Fresh concrete leaves a feed screw's barrel and enters a turning nozzle tube. This block joins the two and carries the tube. Heights are from its lower face.

- Above: a barrel with 104.3 mm bore and a flange of 170 mm with four M8 screws on a 146 mm circle, sealed by an O-ring 120 x 3. The screw's shaft ends at 95 mm.
- Below: a drive plate with four M8 screws on the same circle. The rim of its 97 mm hole holds up the lower bearing's outer ring.
- Tube: 75 mm outside, 60 mm bore, top end at 63 mm.
- Two bearings 75 x 105 x 16, at 0 and 28 mm. Above them a 2 mm backing washer, a lip seal 75 x 90 x 10 and a face wiper 60 x 76 x 6 that presses on the tube's end by 0.5 mm.
- Grease must be pumped in between wiper and seal.
- Concrete at 2 bar, washed daily. 20 a year.

The bearings and the lip seal must share one axis, so I turn the block from 304 bar and bore their seats in one chucking. A welded housing would still need all that turning. Stainless bears the daily wash.

From below, a 105.02 mm seat lets the outer rings slide in, up to a shoulder at 46.3 mm. Then come the 90 mm seal seat, an 82 mm grease chamber and the wiper's 76 mm seat. An M6 thread with a 5 mm way leads grease into the chamber; it lifts the wiper and pushes paste back out. Above, a cone narrows from the barrel's bore to 60 mm, so there is no ledge for concrete to set on.

The block is 170 mm across and 88 mm high, 7 mm short of the screw's shaft. Eight blind M8 threads, 19 mm deep, let barrel and drive plate come off separately. Two bar inside the O-ring lifts with 2.4 kN, 0.6 kN a screw.

The model, in FreeCAD:

```python
"""Bearing block."""

import math
import FreeCAD as App
import Part
from FreeCAD import Vector

PITCH = {3: 0.5, 4: 0.7, 5: 0.8, 6: 1, 8: 1.25, 10: 1.5, 12: 1.75, 16: 2, 20: 2.5}
BLOCK_D, BLOCK_Z, BLOCK_H, BLOCK_CIRCLE, BLOCK_TAP = 170, 517, 88, 146, 19
O_RING, RING_GROOVE = (120, 3), (4, 2.3)  # squeezed 23%
BARREL_D = 114.3
BARREL_T = 5
BEARING, BEARING_GAP, SEAL, SEAL_WASHER = (75, 105, 16), 12, (90, 10), 2  # 61915-2RS and a lip seal to DIN 3760
TUBE_Z = (385, 580)
TUBE_BORE = 60
WIPER, WIPER_PRESS, GREASE_D, GREASE_TAP = (76, 6), 0.5, 82, 8  # the wiper keeps the paste out of a ring of grease, which stands before the lip seal


def half_section(*points):
    """Radius and height, to be revolved about Z."""
    corner_points = [Vector(x, 0, z) for x, z in points]
    return Part.Face(Part.makePolygon(corner_points + corner_points[:1]))


def revolved(section):
    return section.revolve(Vector(0, 0, 0), Vector(0, 0, 1), 360)


def corners(x, y):
    return [(i * x, j * y) for i in (-1, 1) for j in (-1, 1)]


def circle_of_four(d):
    return corners(d / math.sqrt(8), d / math.sqrt(8))


def ring_groove(top):
    (w, deep), r = RING_GROOVE, sum(O_RING) / 2
    return revolved(half_section((r - w / 2, top), (r - w / 2, top - deep), (r + w / 2, top - deep), (r + w / 2, top)))


def block_heights():
    """Where the bearings' seat, the seal's seat, the ring of grease and the wiper's seat end."""
    bearings, wiper = 2 * BEARING[2] + BEARING_GAP + SEAL_WASHER + 0.3, TUBE_Z[1] - BLOCK_Z - WIPER_PRESS + WIPER[1]
    return bearings, bearings + SEAL[1], wiper - WIPER[1] + 2, wiper


def block_bore():
    """Radius and height of the bearing block's bore, from below; the outer rings slide into their H7 seat."""
    (bearings, seal, grease, wiper), seat = block_heights(), BEARING[1] / 2 + 0.01
    return [(seat + 1, 0), (seat, 1), (seat, bearings), (SEAL[0] / 2 + 1, bearings), (SEAL[0] / 2, bearings + 1), (SEAL[0] / 2, seal), (GREASE_D / 2, seal), (GREASE_D / 2, grease),
            (WIPER[0] / 2, grease), (WIPER[0] / 2, wiper), (TUBE_BORE / 2, wiper), (TUBE_BORE / 2, wiper + 3), (BARREL_D / 2 - BARREL_T, BLOCK_H)]


def grease_height():
    return sum(block_heights()[1:3]) / 2


r = BLOCK_D / 2
part = revolved(half_section(*block_bore(), (r - 1, BLOCK_H), (r, BLOCK_H - 1), (r, 1), (r - 1, 0)))
for low in (0, BLOCK_H - BLOCK_TAP):  # the drive plate and the barrel have their own screws
    for x, y in circle_of_four(BLOCK_CIRCLE):
        part = part.cut(Part.makeCylinder(8 / 2, BLOCK_TAP, Vector(x, y, low)))

# the grease hole starts 1 mm outside the block
outside = Vector(-r - 1, 0, grease_height())
part = part.cut(Part.makeCylinder(6 / 2, GREASE_TAP + 1, outside, Vector(1, 0, 0)))
part = part.cut(Part.makeCylinder((6 - PITCH[6]) / 2, r + 1, outside, Vector(1, 0, 0)))
part = part.cut(ring_groove(BLOCK_H))

result = part
Part.show(result)
```
